We need the plate that takes a busbar's current into a 630 A disconnector pole. Each of the three poles has one at the top and the same piece turned upside down at the bottom, so 18,000 a year.

All heights run outward from the middle of the pole. The busbar is 50 mm wide and has one M16 bolt at 125 mm; its front face is flush with the plate's seat. The seat is on an insulating block, between rims 50.4 mm apart, with M5 threads 18 mm either side of the centreline at 32 and 60 mm.

A 5 mm thick copper tongue stands upright on the plate, its length along the plate. Its 39 mm long root passes through, centred at 46 mm, and is soldered.

The two plates of a pole must stay at least 20 mm apart. Current is continuous, with 17 kA for one second. Air is -60 to +40 °C.

Copper strip of 50 x 5 mm matches the busbar's width and carries 630 / 250 = 2.5 A/mm². Beside the tongue's slot, at the outer screws, (50 - 5.2 - 2 x 5.5) x 5 = 169 mm² remains. That is at most 3.7 A/mm² over 5.5 mm, and part of the current has already entered the tongue.

At 18,000 a year the plate is stamped, with all holes pierced flat. The slot is 39.3 x 5.2 mm, which leaves about 0.1 mm beside the tongue for solder. Plate and tongue are tinned together after joining.

The 17 mm hole for the M16 bolt has 16.5 mm of copper on both sides and towards the end. The plate's straight edges lie 0.2 mm from the block's rims, so tightening that bolt can hardly turn it. Four 5.5 mm holes stand in pairs beside the tongue, 14 mm above and below its centre.

The inner end stops 17 mm from the middle of the pole. With its twin opposite, that leaves 34 mm between them when the switch is open.

The model, in OpenSCAD:

```openscad
// Terminal.

$fn = 96;
eps = 0.01;

SIDES = [-1, 1];
TERMINAL_W = 50;
TERMINAL_T = 5;
TERMINAL_FROM = 17;
TERMINAL_TO = 150;
LUG_V = 125;
LUG_HOLE = 17;  // lug M16
TONGUE_V = 46;
TONGUE_T = 5;
TENON = 39;
MORTISE_L = TENON + 0.3;
MORTISE_W = TONGUE_T + 0.2;
SCREW_X = 18;
SCREWS_V = [TONGUE_V - 14, TONGUE_V + 14];
SCREW_HOLE = 5.5;
SCREWS = [for (s = SIDES, v = SCREWS_V) [s * SCREW_X, v]];


// A rectangle with rounded corners, symmetric about the y axis.
module outline(width, from, to, radius) {
    offset(r = radius)
        offset(delta = -radius)
            translate([-width / 2, from])
                square([width, to - from]);
}


module hole(x, y, d) {
    translate([x, y, -eps])
        cylinder(d = d, h = TERMINAL_T + 2 * eps);
}


module terminal() {
    difference() {
        linear_extrude(TERMINAL_T)
            outline(TERMINAL_W, TERMINAL_FROM, TERMINAL_TO, 1);

        for (p = SCREWS)
            hole(p[0], p[1], SCREW_HOLE);
        hole(0, LUG_V, LUG_HOLE);

        // mortise
        translate([0, 0, -eps])
            linear_extrude(TERMINAL_T + 2 * eps)
                outline(MORTISE_W, TONGUE_V - MORTISE_L / 2, TONGUE_V + MORTISE_L / 2, 0.3);
    }
}

terminal();
```
